Behind the waist of a child's rehabilitation robot a 290 g battery pack, 138 × 47 × 25 mm, has to hang on its long edge and come out for charging. Seen from behind, with zero on the robot's middle line at the pack's mid-height, the mount is an upright flat face from −20 to 20 mm across, with pilot holes for 3.5 mm tapping screws at −15 across, 14 mm above and below; a bolt's tip may stand slightly proud at 0 across, 12 mm up. The pack lies to the right, and its leads leave at its left end. A film thermistor, 25 × 4 × 0.6 mm, must touch the pack near that end. A fuse holder, 32 wide, 14 high and 36 deep, has to be carried with its middle 58 mm to the left and its top 23.8 mm up. An electronics box begins 44 mm up. Two are made a year.

One PETG print replaces a box, a clamp and a bracket, and at two a year it needs no tool. It is printed on its floor, the side that lies on the mount, so that the walls stand upright.

The pocket is 138.6 × 47.6 mm with 3 mm walls. They are 22 mm high, and the pack stands 6 mm proud, where a hook and loop strap goes round pack and tray. A thin partition stops the pack at the left, with a notch for the leads.

Beyond it the floor runs on over the mount and takes two screws, clear of the pack. The pack's weight, 2.8 N at 79 mm from them, asks only 0.22 / 0.028 = 8 N of each. A 6 mm hole clears the bolt's tip.

A 0.6 mm groove sinks the thermistor flush against the pack. The upper wall continues to the left as a 5 mm shelf, and the fuse holder is tied under it. The floor has an 80 × 30 mm window.

CAD program (build123d, mm):

```python
"""Battery tray. Drawn as seen from behind, about the middle of the pack's height."""

from build123d import *

WAIST_BOLT_Z = 763
PACK = (138, 47, 25)  # 2S hard-case lithium pack
TRAY_X0, TRAY_X1, TRAY_Z, TRAY_WALL, TRAY_DEEP = -136, 22, 751, 3, 22
TRAY_SCREWS = [(15, TRAY_Z - 14), (15, TRAY_Z + 14)]
THERMISTOR, THERMISTOR_X = (25, 4, 0.6), -4  # sunk in the tray's floor, against the pack
TRAY_WINDOW, TRAY_RELIEF = (80, 30), 6  # in its floor, under the pack's middle and round the waist bolt's tip
TRAY_HALF = PACK[1] / 2 + 0.3
SHELF_X = 70
SHELF_T = 5
Z = Vector(0, 0, 1)
DOWN = (Align.CENTER, Align.CENTER, Align.MAX)


def facing(at, way, x=None):
    """A place whose z points along way."""
    return Plane(at, x_dir=x, z_dir=way).location


def bore(at, way, d, depth, lead=0):
    """A hole from a face that looks along way, with a lead-in if wanted."""
    with Locations(facing(at, way)):
        Cylinder(d / 2, depth, align=DOWN, mode=Mode.SUBTRACT)
        if lead:
            Cone(d / 2, d / 2 + lead, lead, align=DOWN, mode=Mode.SUBTRACT)


def block(xs, ys, zs, mode=Mode.ADD):
    """A box between two values on each axis."""
    with Locations((min(xs), min(ys), min(zs))):
        Box(*(abs(b - a) for a, b in (xs, ys, zs)), align=Align.MIN, mode=mode)


half = TRAY_HALF
left = -TRAY_X0 - TRAY_WALL
with BuildPart() as tray:
    block((-TRAY_X0, -TRAY_X1), (-half - TRAY_WALL, half + TRAY_WALL), (0, TRAY_DEEP))
    fillet(tray.edges().filter_by(Axis.Z), 2)
    block((left, left - PACK[0] - 0.6), (-half, half), (TRAY_WALL, TRAY_DEEP), Mode.SUBTRACT)
    block((left - PACK[0] - 3, -TRAY_X1), (-half, half), (TRAY_WALL, TRAY_DEEP), Mode.SUBTRACT)  # room for the screws
    block((0, -TRAY_X1), (-7, 7), (TRAY_WALL + 4, TRAY_DEEP), Mode.SUBTRACT)  # the leads' way
    block((THERMISTOR[0] / 2 - THERMISTOR_X + 0.5, -TRAY_X1), (-THERMISTOR[1] / 2 - 0.3, THERMISTOR[1] / 2 + 0.3), (TRAY_WALL - THERMISTOR[2], TRAY_DEEP), Mode.SUBTRACT)
    block((0, -SHELF_X), (half, half + SHELF_T), (0, TRAY_DEEP))  # the fuse holder is tied under it
    with BuildSketch():
        with Locations((left - PACK[0] / 2, 0)):
            RectangleRounded(*TRAY_WINDOW, 8)
    extrude(amount=TRAY_WALL, mode=Mode.SUBTRACT)
    for x, z in TRAY_SCREWS:
        bore((-x, z - TRAY_Z, TRAY_WALL), Z, 3.9, TRAY_WALL)
    bore((0, WAIST_BOLT_Z - TRAY_Z, TRAY_WALL), Z, TRAY_RELIEF, TRAY_WALL)

result = tray.part
```
